Each stator tooth of a 200 V servo motor needs insulation between its coil and the sharp end of the iron core. One part should serve both ends of all twelve teeth: 144,000 a year.

Datum: core end face z = 0, motor axis x = 0, tooth along x.

- The tooth is 9 mm wide, from x = 32.2 to 48, with slots on both sides. Teeth stand 30° apart.
- A 0.2 mm paper lines each slot and ends flush with the core.
- The coil is 104 turns of 0.56 mm wire, needle-wound; 2.2 mm must stay free between neighbouring coils.
- A connection board 1.6 mm thick rests at z = 7.5.
- Two pins, 1.2 mm across and 7.5 mm long, take the wire ends at (48.5, ±8) and stand 0.8 mm out of the board.
- Stay between radius 30.6 and 52.5.
- Class F winding; flame-retardant.

Glass-filled, flame-retardant PBT is moulded with the parting line at the core's end face, so the cap rises into one half of the tool and the skirts into the other.

The skirts reach 6 mm into the slots and lap the paper, so no bare iron shows at the joint. They are 0.9 mm thick at the cap and start 0.05 mm clear of the paper. On their way down, their faces toward the paper lean away from it by 0.6°, and their faces toward the coil slope by 0.6° toward the paper. This frees both from the mould, where a skirt of even thickness, with both faces leaning the same way, would undercut the tool by 0.06 mm. It thins the skirts to 0.77 mm at their tips. The cap is 1.5 mm thick, with rounded edges where the wire bends over it.

Two cheeks keep the turns on the tooth. The inner one is 6 mm high. The outer one rises to 7.5 mm over a width of 11 mm, and there the board rests. Beside this it drops to 5.3 mm, so that the wire ends can cross it to two posts of the same height. The posts' holes are 1.25 mm wide and 2.9 mm deep, which puts each pin's tip at the height asked for.

CAD program (CadQuery, mm):

```python
"""Tooth insulator."""

import math
import cadquery as cq

MOULD_DRAFT = 0.6
TEETH = 12
TOOTH_W = 9
SHOE_R, YOKE_R = 32.2, 48  # a tooth's body runs from SHOE_R to YOKE_R
HALF_PITCH = 180 / TEETH
NEEDLE_WAY = 2.2
PAPER_T = 0.2  # one folded sheet lines each slot from end to end
LINER, LINER_PLAY, SKIRT = 0.9, 0.05, 6  # the insulators' skirts: wall, play, and how far they lap the paper
CAP_T, INNER_CHEEK_H, OUTER_CHEEK_H, INNER_CHEEK_T, OUTER_CHEEK_T = 1.5, 6, 7.5, 1.6, 2
COIL_BEND = 0.8
POST_X, POST_Y, POST_W, POST_H, BOARD_REST_W = 48.5, 8, 4, 5.3, 11  # a post for a winding pin on each side of the cheek that the board rests on
PIN_D = 1.2
PIN_L = 7.5
PIN_PLAY = 0.05
PIN_PROUD = 0.8
BOARD_T = 1.6


def tan(degrees):
    return math.tan(math.radians(degrees))


POST_XY = [(POST_X, side * POST_Y) for side in (-1, 1)]


def slot_edge(x, gap):
    """Half width of a tooth's sector at x, gap short of the slot's middle."""
    return x * tan(HALF_PITCH) - gap / math.cos(math.radians(HALF_PITCH))


SKIRT_FROM = PAPER_T + LINER_PLAY
WINDOW_IN, WINDOW_OUT, WINDOW_SIDE = SHOE_R + SKIRT_FROM + LINER, YOKE_R - SKIRT_FROM - LINER, TOOTH_W / 2 + SKIRT_FROM + LINER
PIN_FOOT = OUTER_CHEEK_H + BOARD_T + PIN_PROUD - PIN_L


def liner_corners(z):
    """Section of the skirt in the half slot at +y, at depth z below the cap: four corners against the paper, then four toward the coil."""
    lean = z * tan(MOULD_DRAFT)
    inner, outer, side = SHOE_R + SKIRT_FROM + lean, YOKE_R - SKIRT_FROM - lean, TOOTH_W / 2 + SKIRT_FROM + lean
    near, far = slot_edge(SHOE_R, NEEDLE_WAY / 2) - lean, slot_edge(WINDOW_OUT, NEEDLE_WAY / 2) - lean
    coil_in, coil_out, coil_side = WINDOW_IN - lean, WINDOW_OUT + lean, WINDOW_SIDE - lean  # the wall thins from both faces, so that it leaves the mould
    return [(inner, near), (inner, side), (outer, side), (outer, far), (coil_out, far), (coil_out, coil_side), (coil_in, coil_side), (coil_in, near)]


def skirt(corners):
    """A drafted skirt below z = 0, through the corners that the function gives for each depth."""
    return (
        cq.Workplane("XY", origin=(0, 0, -SKIRT))
        .polyline(corners(SKIRT)).close()
        .workplane(offset=SKIRT)
        .polyline(corners(0)).close()
        .loft(ruled=True)
    )


def make_tooth_insulator():
    """A cap with two cheeks and two posts on the tooth's end at z = 0, and skirts that reach into the slot paper below it."""
    inner, outer = WINDOW_IN - INNER_CHEEK_T, WINDOW_OUT + OUTER_CHEEK_T
    near, far = liner_corners(0)[0][1], liner_corners(0)[3][1]
    walls = [(inner, WINDOW_IN, 0, 2 * near, INNER_CHEEK_H), (WINDOW_OUT, outer, 0, 2 * far, POST_H), (WINDOW_OUT, outer, 0, BOARD_REST_W, OUTER_CHEEK_H),
             *((WINDOW_OUT, 2 * x - WINDOW_OUT, y, POST_W, POST_H) for x, y in POST_XY)]
    insulator = (
        cq.Workplane("XY")
        .center((inner + outer) / 2, 0)
        .rect(outer - inner - 1, 2 * WINDOW_SIDE)
        .extrude(CAP_T)
        .faces(">Z").edges("|X").fillet(COIL_BEND)
    )
    for x0, x1, y, width, height in walls:
        insulator = insulator.union(
            cq.Workplane("XY")
            .center((x0 + x1) / 2, y)
            .rect(x1 - x0, width)
            .extrude(height, taper=MOULD_DRAFT)
        )
    pin_holes = (
        cq.Workplane("XY", origin=(0, 0, PIN_FOOT))
        .pushPoints(POST_XY)
        .circle((PIN_D + PIN_PLAY) / 2)
        .extrude(POST_H - PIN_FOOT)
    )
    liner = skirt(liner_corners)
    return insulator.cut(pin_holes).union(liner).union(liner.mirror("XZ"))


result = make_tooth_insulator()
```
